Design the seal between a hinged lid and the lip of a watertight panel socket. A ring draws the lid down; the lid itself does not turn.

Radii are from the socket's axis.

- Lip: 1.4 mm wide, round a 58 mm bore and an 8 mm round keyway centred at radius 29.3 mm, opposite the hinge.
- Lid: a flat seat 67 mm across, with a lobe of 7.2 mm radius over the keyway. A 53 mm boss stands 1.8 mm out of the seat. The hinge arm's inner face is at radius 32.3 mm.
- Locked, seat and lip are 1.8 mm apart, plus about 0.3 mm of give in the lock. The lock can close 0.7 mm more as the seal settles.
- The seal may push back with 140 N at most, or locking takes over 3 N m.
- IP67, -25 to +50 °C, in wet and dusty workplaces.
- Yearly need: 50,000.

The gap under load is 1.8 + 0.3 = 2.1 mm. A 3 mm sheet keeps 0.9 / 3 = 30% of squeeze in it. With the seat 1.8 mm from the lip, a 2 mm sheet would be squeezed by 0.2 mm at most, and the travel kept for settling would have to make up the rest.

The push limit calls for sponge. Solid rubber of 2.5 MPa modulus, squeezed as far under a lip about 190 mm long and 1.4 mm wide, would push with 2.5 × 0.3 × 190 × 1.4 = 200 N. Closed-cell EPDM sponge is softer and does not soak up water. The push is still to be tested.

The part is die-cut from self-adhesive sheet. Its 53.25 mm hole fits round the lid's boss, which centres it. The outside is 62.8 mm across, 1 mm beyond the lip all round. A lobe of 6.4 mm radius carries the same margin round the keyway, which reaches radius 33.3 mm. A plain round gasket of this size would leave the keyway's end open.

The model, in CadQuery:

```python
"""Lid gasket."""

import cadquery as cq

PLAY = 0.25
BORE_D = 58
KEY_D = 8
KEY_Y = -29.3
GASKET_T = 3
GASKET_SEAT_D = 53
GASKET_MARGIN = 2.4


# The bore with its keyway, grown by the margin
bore = cq.Workplane("XY").circle(BORE_D / 2 + GASKET_MARGIN).extrude(GASKET_T)
key = (
    cq.Workplane("XY")
    .center(0, KEY_Y)
    .circle(KEY_D / 2 + GASKET_MARGIN)
    .extrude(GASKET_T)
)
seat = cq.Workplane("XY").circle((GASKET_SEAT_D + PLAY) / 2).extrude(GASKET_T)

gasket = bore.union(key).cut(seat)

result = gasket
```
